- Step under an extruder's barrel, socket wall behind it and its top. x from the cabinet's left, y from its front, z from the floor.
- Surfaces: step z 720 from y 2; wall y 510; top z 1180 to y 720; x 0 to 955.
- Wall, nine columns from x 50, pitch 85: M17 sockets at z 1133 and, 35 further right, 1080; M12 at z 1052 and 1008; water fittings, 17 mm hexagons, at z 805 and 755, screwed into manifolds.
- At z 856: M17 at x 190, 360; M12 at 250, 420, 870.
- Power outlet, 42 mm body, x 888, z 1085; M4 screws ±26/±30.
- M6 screws: manifolds at x 92, 432 and 687, both water rows; barrel support at x 50 and 102, y 250, over a pad.
- Behind: 30 kg of water parts and mains controls. In front: spilt water and powder.
- 12 a year.

Water and powder land on the step, and mains parts sit behind the wall. A seam at the wall's foot would be the first place to leak, so step, wall and top are one sheet with two square bends.

It is 2 mm 304, laser-cut flat with its 72 holes, bent, welded in and brushed. Cutting them in one setting keeps the nine columns in line with the ports of the manifolds behind. The bends also stiffen the wall, which carries 30 kg.

Sockets get 0.3 mm of play: 17.3 and 12.3 mm holes. The water holes are 23 mm, because the fittings screw into the manifolds and their hexagons, 19.6 mm over the corners, sit inside the sheet. So the sheet isn't clamped by them, and each manifold is held by its own three M6 screws in 6.6 mm holes.

The barrel's support presses through the sheet onto the pad, so the step itself doesn't bend.

CAD program (FreeCAD, mm):

```python
"""Deck. The low step, the socket wall behind it and the wall's top."""

import math

import FreeCAD as App
import Part
from FreeCAD import Vector

DEPTH = 720
TOP = 1180
DECK = 720
BULKHEAD_X, WALL_Y = 955, 510  # right and rear walls of the step
SKIN = 2
SOCKET_X, SOCKET_PITCH, SOCKET_STAGGER = 50, 85, 35
UPPER_ROW, LOWER_ROW, SPARE_ROW, SENSOR_ROW = 1133, 1080, 1052, 1008
PLUG_THREAD = 17
SENSOR_THREAD = 12
DIE_ROW, DIE_SOCKET_X, DIE_SENSOR_X, LIMIT_SOCKET_X = 856, (190, 360), (250, 420), 870  # for die and nozzle, behind the barrel
OUTLET_AT, OUTLET_SCREWS = (888, 1085), [(x, y) for x in (-26, 26) for y in (-30, 30)]  # accessory socket
SOCKET_PLAY = 0.3
FITTING_HOLE = 23
OUTLET_HOLE = 44
AXIS_Y = 250
ZONES = 9
SUPPORT_X = 76
FOOT_SCREWS = [(-26, 0), (26, 0)]
SUPPLY_Z = 755
RETURN_Z = 805
MANIFOLD_SCREWS = (92, 432, 687)
CLEAR = {3: 3.4, 4: 4.5, 5: 5.5, 6: 6.6, 8: 9, 10: 11, 12: 13.5}


def outline(*corners):
    """A polygon in the YZ plane; a third number rounds that square corner."""
    points = [Vector(0, corner[0], corner[1]) for corner in corners]
    starts, ends, arcs = [], [], []
    for i, corner in enumerate(corners):
        point = points[i]
        radius = corner[2] if len(corner) == 3 else 0
        before = (points[i - 1] - point).normalize() * radius
        after = (points[(i + 1) % len(points)] - point).normalize() * radius
        starts.append(point + before)
        ends.append(point + after)
        if radius:
            middle = point + (before + after) * (1 - math.sqrt(0.5))
            arcs.append(Part.Arc(point + before, middle, point + after).toShape())
        else:
            arcs.append(None)
    edges = []
    for i, arc in enumerate(arcs):
        edges.append(Part.LineSegment(ends[i - 1], starts[i]).toShape())
        if arc:
            edges.append(arc)
    return Part.Face(Part.Wire(edges))


def wall_holes(diameter, at):
    return [Part.makeCylinder(diameter / 2, SKIN, Vector(x, WALL_Y, z), Vector(0, 1, 0)) for x, z in at]


SOCKETS_X = [SOCKET_X + SOCKET_PITCH * (ZONES - 1 - k) for k in range(ZONES)]

# The section of the bent sheet; inside radius one thickness
section = outline(
    (SKIN, DECK),
    (WALL_Y, DECK, SKIN),
    (WALL_Y, TOP, 2 * SKIN),
    (DEPTH, TOP),
    (DEPTH, TOP - SKIN),
    (WALL_Y + SKIN, TOP - SKIN, SKIN),
    (WALL_Y + SKIN, DECK - SKIN, 2 * SKIN),
    (SKIN, DECK - SKIN),
)
sheet = section.extrude(Vector(BULKHEAD_X, 0, 0))

holes = wall_holes(PLUG_THREAD + SOCKET_PLAY, [(x, UPPER_ROW) for x in SOCKETS_X] + [(x + SOCKET_STAGGER, LOWER_ROW) for x in SOCKETS_X] + [(x, DIE_ROW) for x in DIE_SOCKET_X])
holes += wall_holes(SENSOR_THREAD + SOCKET_PLAY, [(x, z) for x in SOCKETS_X for z in (SENSOR_ROW, SPARE_ROW)] + [(x, DIE_ROW) for x in (*DIE_SENSOR_X, LIMIT_SOCKET_X)])
holes += wall_holes(FITTING_HOLE, [(x, z) for x in SOCKETS_X for z in (SUPPLY_Z, RETURN_Z)])
holes += wall_holes(CLEAR[6], [(x, z) for x in MANIFOLD_SCREWS for z in (SUPPLY_Z, RETURN_Z)])
holes += wall_holes(OUTLET_HOLE, [OUTLET_AT])
holes += wall_holes(CLEAR[4], [(OUTLET_AT[0] + x, OUTLET_AT[1] + z) for x, z in OUTLET_SCREWS])
holes += [Part.makeCylinder(CLEAR[6] / 2, SKIN, Vector(SUPPORT_X + x, AXIS_Y + y, DECK - SKIN)) for x, y in FOOT_SCREWS]

result = sheet.cut(holes)
Part.show(result)
```
